- One pin design serves two pivots of a child's scooter, so 120,000 a year are needed.
- Steering pivot: two fixed plastic eyes with 10 mm bores, outer faces 43.7 mm apart. A plastic boss with a 10 mm bore swings between them and must stay free when the joint is tightened.
- Fold pivot: two plastic cheeks, each 7 mm thick with a 10 mm bore, outer faces 44.3 mm apart. A 30 mm tube stands between them in a 30.3 mm gap. Tightening may draw the cheeks in by 0.3 mm at most.
- The worst load is about 1.8 kN across the fold pivot.
- At the steering pivot one end lies in a recess 27 mm wide.
- Rain, grit and grease.

Both joints must be tightened hard without being crushed, so this is a shoulder bolt. The shoulder is 44 mm long. In the steering eyes it leaves 0.3 mm of end play; at the fold it stops the nut after the cheeks have closed by 0.3 mm, which takes up the tube's side play.

The shoulder is 9.9 mm across for the 10 mm bores. That is ample for the load: 1,800 N over 2 x 7 x 9.9 mm is 13 MPa in the cheeks, and the double shear in the pin is 12 MPa.

Beyond the shoulder is 13 mm of M8, enough for a washer and lock nut. The button head is 17 mm across and 4.5 mm high, with a 5 mm hexagon socket, and fits the recess. The bolt is cold headed from 23MnB4, thread rolled, hardened to class 8.8 and zinc plated.

The model, in CadQuery:

```python
"""Kingpin. A shoulder bolt; a second one is the fold joint's pivot."""

import math

import cadquery as cq

BORE = 8
KING_D, KINGPIN_L, KINGPIN_THREAD_L, KINGPIN_HEAD, SOCKET_SHARE = 10, 44, 13, (17, 4.5, 5), 0.6  # head: across, high, hexagon socket
KINGPIN_D = KING_D - 0.1


def dome(head, height):
    """The side of a button head, in (radius, z)."""
    return (head / 2, 0.15 * height), (0.38 * head, 0.68 * height), (0.22 * head, height)


def make_button_head(shank, head, height, socket):
    """A button head with a hexagon socket, on a shank of (radius, z) points from its tip upward."""
    start, middle, end = dome(head, height)
    screw = (
        cq.Workplane("XZ")
        .moveTo(*start)
        .threePointArc(middle, end)
        .lineTo(0, height)
        .lineTo(0, shank[0][1])
        .polyline([*shank, (head / 2, 0)], includeCurrent=True)
        .close()
        .revolve(360, (0, 0, 0), (0, 1, 0))
    )
    hexagon = (
        cq.Workplane("XY", origin=(0, 0, height))
        .polygon(6, socket / math.cos(math.pi / 6))
        .extrude(-SOCKET_SHARE * height)
    )
    return screw.cut(hexagon)


def kingpin_shank(thread=BORE):
    end = -KINGPIN_L - KINGPIN_THREAD_L
    return [(thread / 2, end), (thread / 2, -KINGPIN_L), (KINGPIN_D / 2, -KINGPIN_L), (KINGPIN_D / 2, 0)]


result = make_button_head(kingpin_shank(), *KINGPIN_HEAD)
```
